We need the outer skin of the door that closes the filter space of a mobile downdraft welding table. A separate inner skin drops into it and carries the seal. Datum: the cabinet's left side, foot and front plane; the cabinet is 664 mm wide and 534 high.

- Outer face: 38 mm ahead, flush with the cover below.
- The seal, squeezed to 4 mm, lies between the door's rear and the front plane. It runs 8 mm inside the cabinet's sides and from 30 to 516 up, and pushes back with about 230 N.
- A switch plunger, 52 from the left and 19 up, must be covered.
- Two quarter-turn latches: 50 from the left; 92 and 449 up. Finished holes 22.5 mm, 20.2 across upright flats.
- Hinges on the right edge: M5 screws 15 ahead; 69, 99, 426 and 456 up.

It is opened by hand, among dust and spatter. 400 a year.

The seal's 230 N comes to about 58 N at each latch and hinge, but it acts all round, so the door must stay flat. A shallow pan does that: 1.5 mm DC01, laser cut, with all four edges folded back and powder coated. Once the inner skin is welded in, it becomes a closed hollow panel.

The pan is 34 mm deep, the 38 mm to the front plane less 4 mm for the squeezed seal. It spans the cabinet's 664 mm width. At 514 mm high it stays 10 mm inside the cabinet's foot and top, which backs the whole seal and covers the switch plunger.

The latch holes are cut 22.7 mm round and 20.4 mm across the flats. A coat of 80 µm a side takes up 0.16 mm of the extra 0.2. The flats keep the latches from turning with the key.

The right edge has four 5.5 mm holes, 23 mm behind the outer face, through which the hinge screws reach tapped plates inside.

The part in FreeCAD (millimetres):

```python
"""Door. x = 0 is the cabinet's middle, y = -278 its front plane, and z = 0 the door's lower edge, 10 above the cabinet's foot.
DOOR_Z, HINGE_Z and LATCH_Z are heights above the floor."""

import FreeCAD as App
import Part
from FreeCAD import Vector

SHEET = 1.5
SEAM = 0.2  # between folded edges that are welded
CLEAR = {4: 4.5, 5: 5.5, 6: 6.6, 8: 9, 10: 11}
HALF_W = 332
FACE_Y = -316
DOOR_Z, DOOR_H, DOOR_D = 583, 514, 34
HINGE_AXIS = (355, -280)
HINGE_Z = (657, 1014)
HINGE_SCREW_Y = 13
HINGE_SCREWS = 30
LATCH_X = -282
LATCH_Z = (665, 1022)
LATCH_HOLE, LATCH_HOLE_FLATS, COAT_ROOM = 22.5, 20.2, 0.2  # the standard hole of a quarter-turn latch, and how much larger it is cut for the powder coat
X = Vector(1, 0, 0)
Y = Vector(0, 1, 0)


def corners(u0, u1, v0, v1):
    """A rectangle's corners in turn, from (u0, v0) along u first."""
    return [(u0, v0), (u1, v0), (u1, v1), (u0, v1)]


def flange(start, end, length, t):
    """A fold toward +y along the web's edge from start to end: the bend and its flat."""
    way = (end - start).normalize()
    out = Y.cross(way)
    edge = (end - start).Length

    bend = [start + way * u + Y * v for u, v in corners(SEAM, edge - SEAM, 0, t)]
    section = Part.Face(Part.makePolygon(bend + bend[:1]))
    solids = [section.revolve(start + Y * (2 * t), way, 90)]

    root = start + Y * (2 * t) + out * (2 * t)
    reach = t - SEAM / 2
    flat = [root + way * u + Y * v for u, v in corners(-reach, edge + reach, 0, length - 2 * t)]
    solids.append(Part.Face(Part.makePolygon(flat + flat[:1])).extrude(out * -t))
    return solids


def folded(width, height, depth, t=SHEET):
    """A sheet whose outside lies at FACE_Y, in outside sizes, with a flange on each side.
    Flanges that meet close corner to corner for the weld."""
    back = 2 * t
    web = [Vector(x, FACE_Y, z) for x, z in corners(-width / 2 + back, width / 2 - back, back, height - back)]
    sheet = Part.makeBox(width - 2 * back, t, height - 2 * back, web[0])
    flanges = []
    for side in range(4):
        flanges += flange(web[side], web[(side + 1) % 4], depth, t)
    return sheet.multiFuse(flanges).removeSplitter()


def drill(points, way, d, depth=4):
    """Holes through the sheet at these points."""
    return [Part.makeCylinder(d / 2, depth, p, way * -1) for p in points]


FRAME_HINGE_SCREWS = [(HINGE_AXIS[1] + HINGE_SCREW_Y, z + dz) for z in HINGE_Z for dz in (-HINGE_SCREWS / 2, HINGE_SCREWS / 2)]
DOOR_HINGE_SCREWS = [(HINGE_AXIS[1] - HINGE_SCREW_Y, z) for _, z in FRAME_HINGE_SCREWS]
LATCH_HOLES = [(LATCH_X, z - DOOR_Z) for z in LATCH_Z]

part = folded(2 * HALF_W, DOOR_H, DOOR_D)

# quarter-turn latch: 22.5, 20.2 across flats, once coated
flats = LATCH_HOLE_FLATS + COAT_ROOM
between_flats = Part.makeBox(flats, SHEET, DOOR_H, Vector(LATCH_X - flats / 2, FACE_Y, 0))
holes = [
    Part.makeCylinder((LATCH_HOLE + COAT_ROOM) / 2, SHEET, Vector(x, FACE_Y, z), Y).common(between_flats)
    for x, z in LATCH_HOLES
]
holes += drill([Vector(HALF_W, y, z - DOOR_Z) for y, z in DOOR_HINGE_SCREWS], X, CLEAR[5])

result = part.cut(holes)
Part.show(result)
```
